This pinion drives the output wheel of a servo and sees the highest tooth force in the train. It turns on a fixed, hardened pin of 2.0 mm.

Take the lower thrust face as zero; there it rests on the end of another steel pinion that turns faster on the same pin.

- Output wheel, 11.2 mm away: 41 teeth, module 0.4, 20°, shift −0.25, thinned by 0.02 mm, from −1.55 to 3.15 mm. Total backlash 0.04 mm.
- The wheel that drives you is steel, 2.2 mm wide with a 6.2 mm bore. It is fixed to you with its underside at 3.55 mm.
- A brass bush faces you from above at 6.15 mm. Leave 0.2 mm of float, and let only your end touch it.

At stall it carries 0.43 N m, and the output wheel 1.1 N m. Greased; 100,000 a year.

The centres hold 2 x 11.2 / 0.4 = 56 teeth, which leaves 15 here, with a shift of +0.25 against the wheel's −0.25. The tooth force is 1.1 / 8.2 mm = 134 N over 3.15 mm of mesh, so the material is 42CrMo4, hobbed and then hardened.

The teeth are 3.55 mm long, up to the driving wheel. Above that they are turned down to a spigot of 6.23 mm. What remains of the teeth forms serrations that grip the wheel, with a 0.03 mm press. The spigot is ground after hardening to hold that fit. It is 2.4 mm long, so it passes the wheel by 0.2 mm and ends at 5.95 mm, which leaves the float of 0.2 mm.

The bore is 2.02 mm, a running fit on the pin, and 1.6 mm of steel is left under the tooth roots. A small countersink at the toothed end lets the pin in.

The part in CadQuery (millimetres):

```python
"""Third pinion, drawn upside down: z = 0 is the shoulder that meets the driving wheel, and the lower thrust face is at z = 3.55."""

import math
import cadquery as cq

Z_NEST = 25.7
PIN_D = 2.0
BUSH_PROUD = 0.1
LEAD_IN = 0.1
PRESSURE_ANGLE = 20.0


class Gear:
    """Involute teeth as the hob leaves them."""

    def __init__(self, module, teeth, shift, backlash=0.02):
        self.module = module
        self.teeth = teeth
        self.shift = shift
        self.backlash = backlash  # its share of the mesh's

    @property
    def tip_d(self):
        return self.module * (self.teeth + 2 + 2 * self.shift)

    @property
    def root_d(self):
        return self.module * (self.teeth - 2.5 + 2 * self.shift)


FINAL_PINION = Gear(0.4, 15, 0.25)
WHEEL_1_T = 1.0
WHEEL_2_T = 1.3
WHEEL_3_T = 2.2
WHEEL_3_BORE = 6.2
SPIGOT_PROUD, SPIGOT_PRESS = 0.2, 0.03  # a pinion's end is its cluster's thrust face
PINION_3_BORE = PIN_D + 0.02
WHEEL_GAP = 0.5
Z_WHEEL_1 = Z_NEST + BUSH_PROUD + SPIGOT_PROUD
Z_WHEEL_3 = 32.85
PINION_1_FACE = WHEEL_2_T + 2 * WHEEL_GAP
PINION_3_FACE = Z_WHEEL_3 - Z_WHEEL_1 - WHEEL_1_T - PINION_1_FACE


def tooth_form(gear, z):
    """The section of a gear at height z, with a tooth on +x."""
    angle = math.radians(PRESSURE_ANGLE)
    pitch_r, root_r, tip_r = gear.module * gear.teeth / 2, gear.root_d / 2, gear.tip_d / 2
    base_r = pitch_r * math.cos(angle)
    thickness = gear.module * (math.pi / 2 + 2 * gear.shift * math.tan(angle)) - gear.backlash

    def half_width(r):
        roll = math.acos(min(base_r / r, 1))
        return thickness / (2 * pitch_r) + math.tan(angle) - angle - math.tan(roll) + roll

    def point(r, a):
        return r * math.cos(a), r * math.sin(a)

    radii, step = (root_r, (root_r + tip_r) / 2, tip_r), 2 * math.pi / gear.teeth
    form = cq.Workplane("XY", origin=(0, 0, z)).moveTo(*point(root_r, -half_width(root_r)))
    for k in range(gear.teeth):
        rise = [point(r, k * step - half_width(r)) for r in radii]
        fall = [point(r, k * step + half_width(r)) for r in reversed(radii)]
        form = (
            form.threePointArc(rise[1], rise[2])
            .threePointArc(point(tip_r, k * step), fall[0])
            .threePointArc(fall[1], fall[2])
            .threePointArc(point(root_r, (k + 0.5) * step), point(root_r, (k + 1) * step - half_width(root_r)))
        )
    return form.close()


def half_section(*points):
    """The half section of a round piece, from (diameter, z) points."""
    return cq.Workplane("XZ").polyline([(d / 2, z) for d, z in points]).close()


def spigot_pinion(gear, face, wheel_bore, wheel_width):
    """Teeth above z = 0; below it they are turned down to a serrated spigot, which is pressed into the wheel."""
    spigot_d, spigot_l = wheel_bore + SPIGOT_PRESS, wheel_width + SPIGOT_PROUD
    turning = half_section(
        (spigot_d - 2 * LEAD_IN, -spigot_l), (2 * gear.tip_d, -spigot_l), (2 * gear.tip_d, 0),
        (spigot_d, 0), (spigot_d, 2 * LEAD_IN - spigot_l)).revolve(360, (0, 0, 0), (0, 1, 0))
    return tooth_form(gear, -spigot_l).extrude(spigot_l + face).cut(turning)


gear = FINAL_PINION
face = PINION_3_FACE
wheel_bore = WHEEL_3_BORE
wheel_width = WHEEL_3_T
bore = PINION_3_BORE

result = (
    spigot_pinion(gear, face, wheel_bore, wheel_width)
    .faces(">Z")
    .workplane(origin=(0, 0, face))
    .cskHole(bore, bore + 2 * LEAD_IN, 90)
)
```
